A hand-swung arm turns round a column, and a small friction shoe keeps it from drifting. This piece holds the shoe against a ring on the column. Positions are from the column's axis and the ring's mid-height.

- Ring: 390 mm across, 25 mm thick.
- In line behind the ring come the shoe (20.3 mm across, 30 long), disc springs (20 across, 7.2 long as set) and a 3 mm pad. An M12 screw from outside presses them with 110 N.
- The ring drags the shoe sideways with about 30 N, either way.
- Above is a plate of the arm, its underside at 62.5 mm, with two 9 mm holes 215 mm out and 20 mm to each side.
- Rollers leave 90 mm free to each side.
- The shoe wears, and must be replaceable on site. 120 a year.

The shoe needs a guide, the screw a thread, and both hang from the plate above. One block does all three: 70 × 50 mm S235 flat bar, sawn 88 mm long, then bored and tapped.

Its front stands 10 mm off the ring, so 20 of the shoe's 30 mm are guided. The bore is 20.5 mm, for an easy slide, and 32 mm deep. Shoe, springs and pad end 30.2 mm inside it, which leaves 1.8 mm to slacken the screw. Behind that, 18 mm of M12 thread takes the screw, 1.5 times its diameter.

Two M8 threads in the top, 14 mm deep, meet the plate's holes. The drag of 30 N at 62.5 mm below the plate is only 2 N m on them. The ring also pushes the shoe back with the screw's 110 N, which at the same depth is 7 N m. That tips the block on its rear edge, 40 mm behind the M8 screws, and pulls each of them with about 90 N, which is little for an M8. With both screws out, the block comes away with the shoe.

The part in FreeCAD (millimetres):

```python
"""Drag block. Guides the shoe that drags on the track ring, and unscrews for a new one.

x runs outward from the block's front face, 205 mm from the column's axis; z = 0 is the ring's mid-height.
"""

from math import radians, tan

import FreeCAD as App
import Part
from FreeCAD import Vector

DOWN = Vector(0, 0, -1)
AHEAD = Vector(1, 0, 0)
SIDES = (-1, 1)
PITCH = {3: 0.5, 4: 0.7, 5: 0.8, 6: 1, 8: 1.25, 10: 1.5, 12: 1.75, 16: 2, 20: 2.5}  # ISO 261 coarse threads
TRACK_T = 25
TRACK_Z = 1790
TRACK_MID = TRACK_Z + TRACK_T / 2
FOOT_Z = 1865
ROLLER_Z = 1777
DRAG_L = 50
DRAG_W = 70
DRAG_BORE_L = 32
DRAG_BLOCK_SCREWS = [(10, side * 20) for side in SIDES]
SHOE_BORE = 20.5


def hole(point, way, diameter, depth, drill_point=False):
    tool = Part.makeCylinder(diameter / 2, depth, point, way)
    if drill_point:
        tip = diameter / 2 / tan(radians(59))
        tool = tool.fuse(Part.makeCone(diameter / 2, 0, tip, point + way * depth, way))
    return tool


def blind_thread(point, way, size, depth):
    """A tapped hole whose core hole runs three pitches deeper."""
    core = hole(point, way, round(size - PITCH[size] + 0.001, 1), depth + 3 * PITCH[size], True)
    return core.fuse(hole(point, way, size, depth))


part = Part.makeBox(DRAG_L, DRAG_W, FOOT_Z - ROLLER_Z, Vector(0, -DRAG_W / 2, ROLLER_Z - TRACK_MID))
part = part.cut(hole(Vector(0, 0, 0), AHEAD, SHOE_BORE, DRAG_BORE_L))
part = part.cut(hole(Vector(0, 0, 0), AHEAD, 12, DRAG_L))
for x, y in DRAG_BLOCK_SCREWS:
    part = part.cut(blind_thread(Vector(x, y, FOOT_Z - TRACK_MID), DOWN, 8, 14))

result = part.removeSplitter()
Part.show(result)
```
